- Axle at the rolling foot of a scissor lift. Two links pull it level, and it drags the scissor's two inner arms along.
- Positions from the middle, the same on both sides: link 86 to 101 mm, arm 102 to 117, roller 117.5 to 139.5. Their bores are 25 mm. A loose tube fills the space between the links.
- Side walls stand at 159 mm. A keeper bar reaches 15 mm in from each wall, its underside 13.5 mm above the shaft's axis. The shaft must catch under it if a one-sided load lifts the foot.
- Each link pulls 53 kN, 59 kN at most; each roller carries about 5 kN.
- The rollers must stay on when the scissor is handled outside the base.
- Greased; 1,000 a year.

Each link sits right beside the arm it pulls, so the bending lever is only the 16 mm between their middles. At 59 kN that is 0.94 kN m, or about 620 MPa on 24.9 mm. It calls for 42CrMo4, turned, hardened and ground, and greased against rust.

The shaft is 316 mm long and ends 1 mm short of each wall, so the walls also keep it central. Its ends reach 14 mm under the keepers and clear them by about 1 mm in height. They touch only when the foot tries to lift.

Circlips outside the rollers hold the set together before it goes into the base. Their standard 23.9 mm grooves are 281 mm apart, 2 mm more than the rollers' outer faces, so the rollers turn freely. The grooves lie outside the rollers, where only the keeper's load bends the shaft.

The part in OpenSCAD (millimetres):

```openscad
// Roller shaft.

$fn = 96;

HEAVY_T = 15;
PIN_D = 25;
PIN_PLAY = 0.1;
CHAMFER = 1;
SHAFT_D = PIN_D - PIN_PLAY;
END_PLAY = 3;
INNER_ARM_Y = 109.5;
FOOT_ROLLER_W = 22;
CLIP_GROOVE_D = 23.9;
CLIP_GROOVE_W = 1.3;
FOOT_GRIP = 2 * INNER_ARM_Y + HEAVY_T + 2 * FOOT_ROLLER_W + END_PLAY;
FOOT_SHAFT_L = 316;
eps = 0.01;

module shaft() {
    r = SHAFT_D / 2;
    h = FOOT_SHAFT_L / 2;
    rotate_extrude()
        polygon([
            [0, -h],
            [r - CHAMFER, -h],
            [r, -h + CHAMFER],
            [r, h - CHAMFER],
            [r - CHAMFER, h],
            [0, h]
        ]);
}

module groove() {
    translate([0, 0, FOOT_GRIP / 2])
        difference() {
            cylinder(d = PIN_D + 1, h = CLIP_GROOVE_W);
            translate([0, 0, -eps])
                cylinder(d = CLIP_GROOVE_D, h = CLIP_GROOVE_W + 2 * eps);
        }
}

difference() {
    shaft();
    groove();
    mirror([0, 0, 1]) groove();
}
```
